Please design the body of a 2U rack cable manager. It holds 48 patch cords, mostly 6 mm and some up to 8 mm thick, behind a snap-on cover. Cords enter along the top and bottom, and some leave through the back. Their 20 mm plugs stay on.

Take the front plane of the rack posts and the panel's centre as datum.

- **Rack:** panel 482.6 mm wide, at most 88.1 mm high painted; M5 or M6 screws on centres of 465.1 × 76.2 mm.
- **Cover:** 437 mm long, inner face at 69 mm. Its flanges slope inward at 45° toward the front, with their inner faces passing 41.7 mm from centre at 63.9 mm depth. Behind them, lips on a 35° ramp end 41.3 mm from centre at 60.4 mm depth. Four notches, 10 mm wide, lie in the flanges at 210 mm either side of centre and run from 67 mm depth back through the lips.

The body must grip the cover with about 30 N along each long side and let it snap off by hand. Paint adds 0.08 mm a face. The lower side carries 30 N of cords. Dry rooms; 20,000 a year, cheap.

Rack panel, cord walls and cover spring can all be one piece, so I fold the body from 1 mm DC01 steel and paint it black. A progressive die cuts the blank and forms the fingers; a brake folds the walls.

Each wall has 15 slots, 11 mm wide and open at the front, so cords go in with their plugs on. The 17 mm fingers between them end in a crest for the cover's lip and a 45° head for its flange. The lips catch 1.0 mm behind the crests.

The walls are folded square and shown 1.3° inward, as the fitted cover holds them. That is 1.6 mm at the crests with paint. At about 20 N/mm a row it gives the 30 N grip.

Lugs 9 mm wide on the end fingers enter the notches and stop the cover sliding. Two rear openings of 155 × 27 mm pass the plugs, and the web between them keeps the plate stiff. Small reliefs separate the wall folds from the ears.

The part in FreeCAD (millimetres):

```python
"""Body."""

import FreeCAD as App
import Part
from FreeCAD import Vector
from math import cos, radians, sin

T = 1
BEND_R = 1  # inside radius of every fold
PANEL_W, PANEL_H, PANEL_R = 482.6, 87.9, 3  # 88.1 high with its coat
HOLE_DX, HOLE_DZ = 465.1, 76.2  # EIA-310 hole centres
HOLE_L, HOLE_W = 13, 7  # for M5 or M6 rack screws
WINDOW_L, WINDOW_W, WINDOW_PITCH = 155, 27, 202
RELIEF_W, RELIEF_DEPTH = 2, 2.5  # round notch between each fold and its ear
SLOTS, SLOT_W, FINGER_W = 15, 11, 17
SLOT_PITCH = SLOT_W + FINGER_W
DUCT_L = SLOTS * SLOT_PITCH + FINGER_W
SLOT_FOOT = 21  # from the back of the plate to the bottom of the slots
TIP_R = 2  # corners of the finger tips
PRELOAD = 1.3  # degrees
WALL, WALL_SLOPE = 50, -PRELOAD
NECK, NECK_SLOPE = 9, -35
STEP, STEP_SLOPE = 7, 50
HEAD, HEAD_SLOPE = 8.5, -45
LUG_W, LUG_H = 9, 3
LUG_AT = 3.5  # its root, along the head from the crest
LUG_DX = DUCT_L - FINGER_W
DEPTH = 70

X, Y, Z = Vector(1, 0, 0), Vector(0, 1, 0), Vector(0, 0, 1)


def way(slope):
    """Unit vector in the (y, z) section of the upper wall."""
    return Vector(0, cos(radians(slope)), sin(radians(slope)))


ROOT = Vector(0, T / 2, (PANEL_H - T) / 2)
KINK = ROOT + way(WALL_SLOPE) * WALL
GROOVE = KINK + way(NECK_SLOPE) * NECK
CREST = GROOVE + way(STEP_SLOPE) * STEP
TIP = CREST + way(HEAD_SLOPE) * HEAD
BODY_LINE = [ROOT, KINK, GROOVE, CREST, TIP]
LUG = CREST + way(HEAD_SLOPE) * LUG_AT


def both_sides(line):
    """A whole middle line, from its lower end to its upper end."""
    return [Vector(0, p.y, -p.z) for p in reversed(line)] + line


def sheet_section(line):
    """Sharp outline of the sheet, and the inner and outer corners of its folds."""
    ways = [(b - a).normalize() for a, b in zip(line, line[1:])]
    left, right, inner, outer = [], [], [], []
    for p, before, after in zip(line, ways[:1] + ways, ways + ways[-1:]):
        mitre = (before + after) * (T / 2 / (1 + before.dot(after)))
        side = Vector(0, -mitre.z, mitre.y)
        left.append(p + side)
        right.append(p - side)
        turns_left = before.cross(after).x > 0
        inner.append(p + side if turns_left else p - side)
        outer.append(p - side if turns_left else p + side)
    return left + right[::-1], inner[1:-1], outer[1:-1]


def is_at(edge, points):
    """Whether the middle of an edge is at one of the points of the (y, z) section."""
    middle = Vector(0, edge.CenterOfMass.y, edge.CenterOfMass.z)
    return any((middle - p).Length < 0.01 for p in points)


def slot(center, direction, length, width, through):
    """Prism with round ends, of the given overall length, extruded by through."""
    reach = direction * ((length - width) / 2)
    tip = direction * (width / 2)
    side = direction.cross(through).normalize() * (width / 2)
    a, b = center + reach, center - reach
    outline = [
        Part.LineSegment(b + side, a + side),
        Part.Arc(a + side, a + tip, a - side),
        Part.LineSegment(a - side, b - side),
        Part.Arc(b - side, b - tip, b + side),
    ]
    wire = Part.Wire([curve.toShape() for curve in outline])
    return Part.Face(wire).extrude(through)


# Channel: rear plate and both walls
outline, inner, outer = sheet_section(both_sides(BODY_LINE))
section = Part.Face(Part.makePolygon(outline + outline[:1]))
body = section.translated(X * (-DUCT_L / 2)).extrude(X * DUCT_L)
body = body.makeFillet(BEND_R, [e for e in body.Edges if is_at(e, inner)])
body = body.makeFillet(BEND_R + T, [e for e in body.Edges if is_at(e, outer)])

# Cable slots, open at the front
slots = []
for i in range(SLOTS):
    x = (i - (SLOTS - 1) / 2) * SLOT_PITCH
    foot = Vector(x, SLOT_FOOT + DEPTH / 2, -PANEL_H / 2)
    slots.append(slot(foot, Y, DEPTH, SLOT_W, Z * PANEL_H))
body = body.cut(slots)
tips = [TIP, Vector(0, TIP.y, -TIP.z)]
body = body.makeFillet(TIP_R, [e for e in body.Edges if is_at(e, tips)])

# Lugs, and the openings that they are lanced from
lug_plane = App.Placement(LUG, App.Rotation(X, HEAD_SLOPE))
openings, lugs = [], []
for x in (-LUG_DX / 2, LUG_DX / 2):
    opening = Part.makeBox(LUG_W, LUG_H, 2 * T, Vector(x - LUG_W / 2, 0, -T))
    lug = Part.makeBox(LUG_W, T, LUG_H, Vector(x - LUG_W / 2, -T / 2, 0))
    opening.Placement = lug_plane
    lug.Placement = lug_plane
    for turn in (0, 180):
        openings.append(opening.rotated(Vector(), Y, turn))
        lugs.append(lug.rotated(Vector(), Y, turn))
body = body.cut(openings).fuse(lugs)

# Ears, with their reliefs and rack holes
reliefs, rack_holes = [], []
for i in (-0.5, 0.5):
    for j in (-0.5, 0.5):
        notch = Vector(i * (DUCT_L + RELIEF_W), 0, j * PANEL_H)
        reliefs.append(slot(notch, Z, 2 * RELIEF_DEPTH, RELIEF_W, Y * T))
        hole = Vector(i * HOLE_DX, 0, j * HOLE_DZ)
        rack_holes.append(slot(hole, X, HOLE_L, HOLE_W, Y * T))
ears = Part.makeBox(PANEL_W, T, PANEL_H, Vector(-PANEL_W / 2, 0, -PANEL_H / 2))
ears = ears.makeFillet(PANEL_R, [e for e in ears.Edges if e.Length < 2 * T])
ears = ears.cut(Part.makeBox(DUCT_L, T, PANEL_H, Vector(-DUCT_L / 2, 0, -PANEL_H / 2)))
ears = ears.cut(reliefs).cut(rack_holes)
body = body.fuse(ears)

# Openings to the back of the rack
windows = [
    slot(Vector(x, -2 * T, 0), X, WINDOW_L, WINDOW_W, Y * (4 * T))
    for x in (-WINDOW_PITCH / 2, WINDOW_PITCH / 2)
]
result = body.cut(windows).removeSplitter()
Part.show(result)
```
